Near the foot of a machine column, a bracket has to steady the lower end of an upright lift screw and stop the carriage at the bottom of its travel. Depths count from the column's front face, widths from the screw's plane. The screw's axis is 60 out. Its thread is Ø60, its foot Ø30, and it comes in from the front. A flanged bearing hangs underneath on two M12 screws, 58.5 to each side of the axis. Two rubber buffers with M10 studs stand on top, 120 out and 75 to each side. If the limit switch fails, each takes 33 kN. Two upright gussets, 12 thick and centred 96 to each side, support the bracket from below. Dusty hall; 20 a year.

The screw arrives from the front, so the shelf is a fork. A slot 64 wide, with a round end on the screw's axis, lets even the Ø60 thread pass with 2 mm on each side.

It is laser-cut from 20 mm S355 plate, 145 deep and 220 wide, which covers both gussets. The buffer's force acts 15 mm from the gusset's face. If only a 60 mm strip carries it, the stress is 33,000 × 15 / (60 × 20² / 6) = 124 MPa, well below yield.

The M12 and M10 holes are tapped through the 20 mm, so neither bearing nor buffers need nuts. They are not laser-cut, but drilled and tapped after the shelf is welded to the column, so that welding cannot shift them from the screw's axis.

The part in build123d (millimetres):

```python
"""Foot shelf. The column's front face is at x = 20, the screw's plane at y = 0 and the shelf's underside at z = 0."""

from build123d import *

def grid(xs, ys):
    return [(x, y) for x in xs for y in ys]


def both(size, middle=0):
    return (middle - size, middle + size)


face_t = 20
screw_x = 80
shelf_t = 20
shelf_reach = 165
shelf_half = 110
screw_slot = 64
steady_at = 58.5
steady_holes = grid([screw_x], both(steady_at))
buffer_x = 140
low_buffer_y = 75
CUT = Mode.SUBTRACT


def rect(x0, x1, y0, y1, mode=Mode.ADD, r=0):
    with Locations(((x0 + x1) / 2, (y0 + y1) / 2)):
        if r:
            RectangleRounded(abs(x1 - x0), abs(y1 - y0), r, mode=mode)
        else:
            Rectangle(abs(x1 - x0), abs(y1 - y0), mode=mode)


def discs(centres, d, mode=Mode.ADD):
    with Locations(*centres):
        Circle(d / 2, mode=mode)


def holes(centres, d):
    discs(centres, d, CUT)


def screw_fork(x0, x1, half):
    """A shelf that the lift screw enters from the front."""
    rect(x0, x1, *both(half))
    holes([(screw_x, 0)], screw_slot)
    rect(screw_x, x1, *both(screw_slot / 2), CUT)


with BuildPart() as p:
    with BuildSketch():
        screw_fork(face_t, shelf_reach, shelf_half)
        holes(steady_holes, 12)
        holes(grid([buffer_x], both(low_buffer_y)), 10)
    extrude(amount=shelf_t)

result = p.part
```
